Design the piece that joins a small gearmotor to a track sprocket made of two toothed discs. The shaft is 4 mm across and ends 12 mm from the gearbox face, with a flat (3.5 mm across) on its last 8 mm. The discs are 2 mm thick, held 18 mm apart by a spacer of 8.2 mm bore and 11 mm outside; the first one's near face must sit 15 mm from the gearbox face, and each has an 8.15 mm hole with two flats 6.65 mm apart. Two M3 screw heads, 5.6 mm across on a 17 mm circle, reach 6.4 mm out from the gearbox face. It passes 0.93 N m at stall, must come off for repair, and 6,000 are needed a year.

All but two flats and the set screw's hole is round about the shaft, so I turn it from 6061-T6 bar. The body is 11 mm across and 10 mm long, and starts 5 mm from the gearbox face. There it passes between the screw heads with 0.2 mm to spare, and a 1.2 mm chamfer opens that gap.

The 4 mm bore is 7 mm deep with a flat floor. The shaft's end stops on it, which places the first disc at 15 mm without measuring. An M3 set screw bears on the flat, 3.5 mm from the body's end and clear of the screw heads.

An 8 mm stem with flats 6.5 mm apart drives both discs. It is 21.5 mm long against a stack of 22 mm, so an M4 centre screw clamps discs and spacer on the shoulder and not on the stem's end.

The part in CadQuery (millimetres):

```python
"""Hub. z = 0 is the shoulder on which the inner disc bears."""

import cadquery as cq

SHEET = 2
M3 = 3
M4 = 4
TRACK_Y = 94
PILLAR_L = 18
DISC_Y = (TRACK_Y - PILLAR_L / 2 - SHEET, TRACK_Y + PILLAR_L / 2)
HUB_D, HUB_L, HUB_EDGE = 11, 10, 0.4
HUB_CHAMFER = 1.2  # clears the heads of the motor screws
STEM_D = 8
STEM_AF = 6.5
STEM_L = PILLAR_L + 2 * SHEET - 0.5  # ends short of the outer face: the centre screw clamps disc, spacer and disc on the hub's shoulder
HUB_THREAD_L, SET_SCREW_AT = 9, 3.5
SHAFT_D = 4
SHAFT_L = 12
HULL_Y = 70
INNER_Y = HULL_Y - SHEET
HUB_BORE_L = INNER_Y + SHAFT_L - (DISC_Y[0] - HUB_L)  # the shaft's end meets the bore's flat floor, which sets the sprocket in line with the wheels


def turned(profile):
    """A solid of revolution about z, from (radius, z) corners."""
    return cq.Workplane("XZ").polyline(profile).close().revolve(360, (0, 0, 0), (0, 1, 0))


r, stem, edge = HUB_D / 2, STEM_D / 2, HUB_EDGE
hub = turned([(0, -HUB_L), (r - HUB_CHAMFER, -HUB_L), (r, HUB_CHAMFER - HUB_L), (r, 0), (stem, 0), (stem, STEM_L - edge), (stem - edge, STEM_L), (0, STEM_L)])
hub = hub.cut(cq.Workplane("XY").rarray(STEM_AF + STEM_D, 1, 2, 1).rect(STEM_D, 2 * STEM_D).extrude(STEM_L))
# for the gearmotor's 4 mm shaft, with a flat floor
hub = hub.cut(cq.Workplane("XY", origin=(0, 0, -HUB_L)).circle(SHAFT_D / 2).extrude(HUB_BORE_L))
# tapped M4
hub = hub.cut(cq.Workplane("XY", origin=(0, 0, STEM_L)).circle(M4 / 2).extrude(-HUB_THREAD_L))
# tapped M3
hub = hub.cut(cq.Workplane("YZ", origin=(0, 0, SET_SCREW_AT - HUB_L)).circle(M3 / 2).extrude(HUB_D))

result = hub
```
